- Outer half of a housing for a toy robot's wheel drive; 120,000 a year.
- Datum: wheel axle and parting plane; x back, y up, z outward (in the right foot, which takes the same part, inward).
- Axle: 6 mm journal; its 15.7 mm gear fills z 2.7 to 6.7. A wheel hub starts at z 9.5.
- Worm wheel: on a 2 x 16 mm pin at x -10, y 0, centred on the plane; its pinion ends at z 6.9.
- Motor: upright at x -18.5, can 20 wide, 15 deep, y 7 to 32. End bosses 6 mm (below) and 10 mm (above). Worm below it, to y -2.5. Leads leave at the top.
- Lid: screws for 2.1 mm pilots at (-25.8, 1.2) and (-3.2, 12.1), meeting at z 2.
- Sole: floor at y -10. Bosses for 2.2 mm screws, tops at y -5.5, at x -24, z 13.2 and x 14, z 0.
- Loads: 0.12 N m at the axle when stalled, 7 N of weight. Indoor dust.

Wheel and motor fix the depth. The can needs 7.5 mm and the wheel hub starts at 9.5, so a 1.5 mm wall ends at 9.1 and leaves 0.4 mm of running gap.

The axle turns directly in the ABS, in a 6.25 mm bore lengthened inward by a boss to about 2.2 mm; the lead-in takes 0.4 mm of that, and 1.85 mm bears. At stall the gear pushes with 120/7.5 = 16 N. Even with all 7 N of weight on this side, 23/(6 × 1.85) is about 2.1 MPa, little for ABS, so no bushing is needed.

Two notched ribs seat the motor by its end bosses, which keeps the worm's centre distance independent of the can. A blind hole takes the worm wheel's pin, with a lead-in for assembly. It ends at z 8.05, so with a like hole in the lid it leaves 16.1 mm for the pin. A stock ISO 2338 pin may measure 15.5 to 16.5 mm: the longest holds the halves 0.4 mm apart, and the shortest can slide back to the lead-in of one hole. So the pins are ordered at 16 mm +0/-0.1, which leaves them 0.1 to 0.2 mm of end play and keeps their ends 0.4 mm past the lead-in.

Ears reach the sole's bosses. Their screws lie in open slots instead of round holes, so the injection mould needs no slide. The wall's inside corners are rounded at the floor.

CAD program (build123d, mm):

```python
"""Drive case."""

import functools
import math
from build123d import *

LEAST = 0.6
SEAT = 0.1  # round a piece that is trapped or cemented
PLAY = 0.25
LEAD_IN = 0.4
FAR = 70  # beyond any shell
OUTER, INNER = 1, -1
SCREW_D = 2.6
PILOT_D = 2.1
PILOT_DEPTH = 8.5
BOSS_D = 5.4
WELL_D, WELL_WALL, WELL_FLOOR, WELL_COLLAR = 5.5, 1.2, 1.6, 1
SMALL_SCREW_D = 2.2
SHUT_OFF = 3.5
DRIVE_GEAR = 30
DRIVE_GEAR_Z = (2.7, 6.7)
DRIVE_AXLE_D = 6
DRIVE_CASE = [(-31.5, -10, 2.5), (10, -10, 2.5), (10, 17.8, 9), (-6.6, 17.8, 1), (-6.6, 36, 2.5), (-31.5, 36, 2.5)]  # about the wheels' axle
DRIVE_SCREWS = [(-25.8, 1.2, 2, INNER), (-3.2, 12.1, 2, INNER)]
DRIVE_WEBS = [(-31, -1.8, -22.8, 6), (-6.2, 12.1, -0.2, 17)]  # they join the lid's screw wells to its wall
DRIVE_EARS, DRIVE_EAR, DRIVE_EAR_Y = [(-24, 13.2), (-24, -13.2), (14, 0)], (3.6, 1.8), -5.5  # an ear: half width and thickness
FINE = 0.5
COARSE = 0.7
WORM_D = 5
WORM_WHEEL, FIRST_PINION, SECOND_WHEEL, SECOND_PINION, OUTPUT_WHEEL = 24, 10, 34, 9, 32
SECOND_TURN, FIRST_TURN = 8, -50  # of a larger gearbox, whose worm stage this drive borrows: each axle as seen from the next
FIRST_Z = (-1.5, 1.5, 6.9)
CASE, CASE_ROOM, CASE_WALL = [(-13.8, -15.2, 14.5), (57.3, -15.2, 3), (57.3, 15.2, 3), (-13.8, 15.2, 14.5)], 7.6, 1.5
MOTOR_AT, AXLE_D, AXLE_L = 28.3, 2, 16  # motor of size 130, pins ISO 2338 but ordered 16 +0/-0.1 long


def sin(degrees):
    return math.sin(math.radians(degrees))


def cos(degrees):
    return math.cos(math.radians(degrees))


def polar(radius, angle, about=(0, 0)):
    return about[0] + radius * cos(angle), about[1] + radius * sin(angle)


def whole(shapes):
    return Compound(shapes) if isinstance(shapes, list) else shapes


def less(first, *others):
    return functools.reduce(lambda a, b: whole(a.cut(b)), others, first)


def outline(points, z=0.0):
    """A closed outline through (x, y) points; a point with a third number has its corner rounded by that radius."""
    path = []
    for before, (x, y, *radius), after in zip([points[-1], *points], points, [*points[1:], points[0]]):
        corner = Vector(x, y, z)
        if not radius:
            path.append([corner])
            continue
        a, b = ((Vector(*p[:2], z) - corner).normalized() for p in (before, after))
        half = a.get_angle(b) / 2
        back = radius[0] * cos(half) / sin(half)
        path.append([corner + a * back, corner + (a + b).normalized() * radius[0] * (1 / sin(half) - 1), corner + b * back])
    edges = []
    for here, following in zip(path, [*path[1:], path[0]]):
        edges += [Edge.make_three_point_arc(*here)] if here[1:] else []
        edges.append(Edge.make_line(here[-1], following[0]))
    return Wire(edges)


def grown(points, by):
    """The same outline, further out all round."""
    ring = list(zip([points[-1], *points], points, [*points[1:], points[0]]))
    turn = math.copysign(1, sum(p[0] * b[1] - p[1] * b[0] for _, p, b in ring))
    out = []
    for a, p, b in ring:
        u, v = (Vector(q[1] - r[1], r[0] - q[0]).normalized() * turn for q, r in ((p, a), (b, p)))
        shift = (u + v) * by / (1 + u.dot(v))
        out.append((p[0] + shift.X, p[1] + shift.Y, *(max(r + by * math.copysign(1, u.cross(v).Z * turn), 0.2) for r in p[2:])))
    return out


def box_outline(x0, y0, x1, y1, *radius):
    return [(x0, y0, *radius), (x1, y0, *radius), (x1, y1, *radius), (x0, y1, *radius)]


def prism(points, z0, z1, draft=0.0):
    """The outline at z0, drawn to z1; with draft it narrows on the way."""
    if draft:
        return Solid.make_loft([outline(points, z0), outline(grown(points, -abs(z1 - z0) * math.tan(math.radians(draft))), z1)], ruled=True)
    return Solid.extrude(Face(outline(points, z0)), (0, 0, z1 - z0))


def post(at, radius, z0, z1, draft=0.0):
    """A round post of that radius at z0; with draft it narrows toward z1."""
    plane = Plane((*at[:2], z0), x_dir=(cos(37), sin(37), 0), z_dir=(0, 0, z1 - z0))
    if draft:
        return Solid.make_cone(radius, radius - abs(z1 - z0) * math.tan(math.radians(draft)), abs(z1 - z0), plane)
    return Solid.make_cylinder(radius, abs(z1 - z0), plane)


def turned(profile, side=0, inset=0.0, smooth=False):
    """A body of revolution about X from (x, radius) points: the half on one side of the parting, or whole if it has an inset or no side."""
    if inset:
        ring = list(zip([profile[0], *profile], profile, [*profile[1:], profile[-1]]))
        normals = [Vector(b[1] - a[1], a[0] - b[0]).normalized() for a, _, b in ring]
        profile = [(x + inset * (n.X if r else math.copysign(1, n.X)), r + inset * n.Y if r else 0, *(max(c - inset, 0.5) for c in rest)) for (x, r, *rest), n in zip(profile, normals)]
    feet = [[] if not p[1] else [(p[0], 0)] for p in (profile[0], profile[-1])]
    if smooth:
        back = [profile[-1], *feet[1], *feet[0], profile[0]]
        wire = Wire([Edge.make_spline([Vector(p) for p in profile]), *(Edge.make_line(a, b) for a, b in zip(back, back[1:]))])
    else:
        wire = outline([*feet[0], *profile, *feet[1]])
    if side and not inset:
        return Solid.revolve(Face(wire), 180, Axis((0, 0, 0), (side, 0, 0)))
    return Solid.revolve(Face(wire).rotate(Axis.X, -90 * (side or 1)), 360, Axis.X)


def spun(points):
    """A body of revolution about Z from a closed outline of (radius, z) points."""
    return Solid.revolve(Face(outline(points)).rotate(Axis.X, 90), 360, Axis.Z)


def lead_in(at, radius, z, inward):
    """The chamfer at a hole's mouth; inward is the way along Z in which the hole runs."""
    return post(at, radius + LEAD_IN, z, z + inward * (LEAD_IN + 0.05), 45)


def screw_posts(screws, side, past=False):
    """The bosses and wells of one half, out to its wall; or what of them stands past the parting."""
    posts = []
    for x, y, level, head in screws:
        radius, tip = (WELL_D / 2 + WELL_WALL, level - head * WELL_COLLAR) if side == head else (BOSS_D / 2, level)
        if not past or tip * side < 0:
            posts.append(post((x, y), radius, tip, 0 if past else side * FAR, -LEAST))
    return posts


def screw_holes(screws, side):
    holes = []
    for x, y, level, head in screws:
        if side == head:
            floor, bore, collar = WELL_FLOOR, SCREW_D / 2 + 0.15, BOSS_D / 2 + SEAT
            profile = [(0, -2), (collar, -2), (collar, 0), (bore, 0), (bore, floor), (WELL_D / 2, floor), (WELL_D / 2 + FAR * sin(LEAST), FAR), (0, FAR)]
        else:
            profile = [(0, 0.5), (PILOT_D / 2 + 0.8, 0.5), (PILOT_D / 2 + 0.02, -0.3), (PILOT_D / 2 - 0.07, -PILOT_DEPTH), (0, -PILOT_DEPTH)]
        holes.append(Pos(x, y, level) * Rot(0, 0, 53) * spun([(r, z * head) for r, z in profile]))
    return holes


SECOND_AT = polar(COARSE * (OUTPUT_WHEEL + SECOND_PINION) / 2, SECOND_TURN)
FIRST_AT = polar(FINE * (SECOND_WHEEL + FIRST_PINION) / 2, FIRST_TURN, SECOND_AT)
MOTOR_Y = FIRST_AT[1] + (FINE * WORM_WHEEL + WORM_D) / 2
CASE_FACE = CASE_ROOM + CASE_WALL


def round_floor(room, side):
    """The hollow of a case, rounded where its walls meet its floor."""
    return room.fillet(CASE_WALL / 2, room.faces().sort_by(Axis.Z)[-1 if side > 0 else 0].edges())


DRIVE_FIRST = (-FINE * (DRIVE_GEAR + FIRST_PINION) / 2, 0)
WORM_STAGE = Pos(*DRIVE_FIRST) * Rot(0, 0, 90) * Pos(-FIRST_AT[0], -FIRST_AT[1])


def drive_room(side, wall=CASE_WALL):
    return prism(grown(DRIVE_CASE, -wall), 0, side * (CASE_FACE - wall), 0.7)


def drive_lead_notch():
    return WORM_STAGE * prism(box_outline(CASE[1][0] - 2.5, MOTOR_Y - 9.9, CASE[1][0] + 1, MOTOR_Y - 6.6), 0, 6, 3)


def rear_ear_slot(side):
    x, slot = DRIVE_EARS[2][0], SMALL_SCREW_D / 2 + 0.1
    return prism(box_outline(x - slot, DRIVE_EAR_Y - SEAT, x + slot, DRIVE_EAR_Y + DRIVE_EAR[1] + SEAT), side * slot, -side, -SHUT_OFF)


def drive_ears(side):
    """One beside the motor, and half of the one behind the wheels. Their screws lie in slots, which need no slide."""
    (x, z), _, (rear, _) = DRIVE_EARS
    (half, thick), slot = DRIVE_EAR, SMALL_SCREW_D / 2 + 0.1
    low, high = DRIVE_EAR_Y, DRIVE_EAR_Y + thick
    beside = less(prism(box_outline(x - half, low, x + half, high), side * CASE_ROOM, side * (z + half), LEAST), prism(box_outline(x - slot, low - 1, x + slot, high + 1), side * (z - slot), side * FAR, -LEAST))
    behind = less(prism(box_outline(DRIVE_CASE[1][0] - 1, low, rear + half, high), 0, side * half, LEAST), rear_ear_slot(side))
    return [beside, behind]


side = OUTER

gear, pinion = (DRIVE_GEAR_Z[1], FIRST_Z[2]) if side == OUTER else (-DRIVE_GEAR_Z[1], FIRST_Z[0])
ribs = [post((0, 0), DRIVE_AXLE_D / 2 + 1.6, gear + side * 0.15, side * FAR, -1), post(DRIVE_FIRST, 2.1, pinion + side * 0.15, side * FAR, -1)]
for x0, x1, y0, radius in ((MOTOR_AT - 1.5, MOTOR_AT - 0.15, MOTOR_Y - 4.1, 3.05), (MOTOR_AT + 25.15, CASE[1][0] - 1, MOTOR_Y - 6.3, 5.05)):  # saddles of the motor
    ribs.append(WORM_STAGE * less(prism(box_outline(x0, y0, x1, MOTOR_Y + 15), 0, side * CASE_FACE, -LEAST), Pos(0, MOTOR_Y) * turned([(x0 - 1, radius), (x1 + 1, radius)])))
ribs += [prism(box_outline(*web), 0, -CASE_FACE, -LEAST) for web in DRIVE_WEBS if side == INNER]
with BuildPart() as half:
    add([prism(DRIVE_CASE, 0, side * CASE_FACE, 0.7), *drive_ears(side)])
    add(less(round_floor(drive_room(side), side), *ribs, *screw_posts(DRIVE_SCREWS, side)), mode=Mode.SUBTRACT)
    add(screw_posts(DRIVE_SCREWS, side, past=True))
    add([*screw_holes(DRIVE_SCREWS, side), *([drive_lead_notch()] if side == OUTER else [])], mode=Mode.SUBTRACT)
    add([post(DRIVE_FIRST, AXLE_D / 2 + 0.02, pinion, side * (AXLE_L / 2 + 0.05)), lead_in(DRIVE_FIRST, AXLE_D / 2, pinion + side * 0.15, side)], mode=Mode.SUBTRACT)
    add([post((0, 0), (DRIVE_AXLE_D + PLAY) / 2, gear, side * CASE_FACE), lead_in((0, 0), (DRIVE_AXLE_D + PLAY) / 2, gear + side * 0.15, side)], mode=Mode.SUBTRACT)

result = half.part
```
